- Presses the focus slider of a toy microscope against its guide, so that friction keeps the stage where the child leaves it.
- Datum: the centre of a 2 mm stud, with a 3.4 mm head, on the slider's flat flange.
- Along the slide direction there is 23 mm between two raised lands, centred on the stud. Across it, the slider's body is 5.5 mm to one side and the flange's edge 3.5 mm to the other.
- A guide rib lies parallel to the flange, 1.7 mm above it, and slides past over 11 mm.
- Force wanted: 7 to 10 N from each spring when new, as the studs will creep.
- Greased, dry room, thousands of strokes.
- Two per microscope, 200,000 a year.

With only 1.7 mm of height, a coil won't fit; a bent leaf will. It is stamped from spring steel, 0.2 mm thick and 6 mm wide, and nickel-plated.

From a flat middle with a 2.2 mm hole for the stud, two legs rise to crests 9 mm either side. The tips turn back toward the flange, so the spring glides both ways without digging in. Over the tips it measures 21.6 mm, which leaves room to lengthen as it flattens.

Free, the spring stands 2.41 mm high, 0.71 mm more than the rib allows. Bending from the edge of the stud's head, 7.3 mm from the crest, a leg presses with 3 x 200,000 x 0.004 x 0.71/7.3³ = 4.4 N, or 9 N a spring. The stress is about 800 MPa, which hardened strip stands.

That takes legs which rise at nearly 20°. With legs 5° flatter, the spring would stand 6.5 x tan 5° = 0.57 mm lower. Pressed only 0.14 mm, it would give 2 x 4.4 x 0.14/0.71 = 1.7 N, far short of 7 N.

Bends of 1.2 mm inside radius are six thicknesses, gentle enough not to crack.

CAD program (CadQuery, mm):

```python
"""Guide spring, drawn free: the guide rib presses it from 2.4 mm high to 1.7."""

import cadquery as cq

LEAF, LEAF_W = [(-10.77, 1.82), (-8.93, 2.26), (-2.6, 0), (2.6, 0), (8.93, 2.26), (10.77, 1.82)], 6  # free guide spring's centre line
STRIP_T = 0.2
BEND_R = 1.2
PEG_HOLE = 2.2


def strip(line, thickness, radius, width):
    """A bent strip about its centre line of (x, z)."""
    points = [cq.Vector(x, 0, z) for x, z in line]
    directions = [(b - a).normalized() for a, b in zip(points, points[1:])]
    normals = [cq.Vector(-d.z, 0, d.x) for d in directions]
    mitres = [(a + b) * (1 / (1 + a.dot(b))) for a, b in zip(normals, normals[1:])]
    offsets = [m * (thickness / 2) for m in [normals[0], *mitres, normals[-1]]]
    upper = [p + o for p, o in zip(points, offsets)]
    lower = [p - o for p, o in zip(points, offsets)]

    body = (
        cq.Workplane("XZ", origin=(0, width / 2, 0))
        .polyline([(p.x, p.z) for p in upper + lower[::-1]])
        .close()
        .extrude(width)
    )
    # round the inside and outside of each bend about one centre
    for i in range(1, len(points) - 1):
        bends_up = directions[i].dot(normals[i - 1]) > 0
        inner, outer = (upper[i], lower[i]) if bends_up else (lower[i], upper[i])
        body = body.edges(cq.selectors.NearestToPointSelector(inner.toTuple())).fillet(radius - thickness / 2)
        body = body.edges(cq.selectors.NearestToPointSelector(outer.toTuple())).fillet(radius + thickness / 2)
    return body


result = (
    strip(LEAF, STRIP_T, BEND_R + STRIP_T / 2, LEAF_W)
    .translate((0, 0, STRIP_T / 2))
    .cut(cq.Workplane("XY").circle(PEG_HOLE / 2).extrude(STRIP_T))
)
```
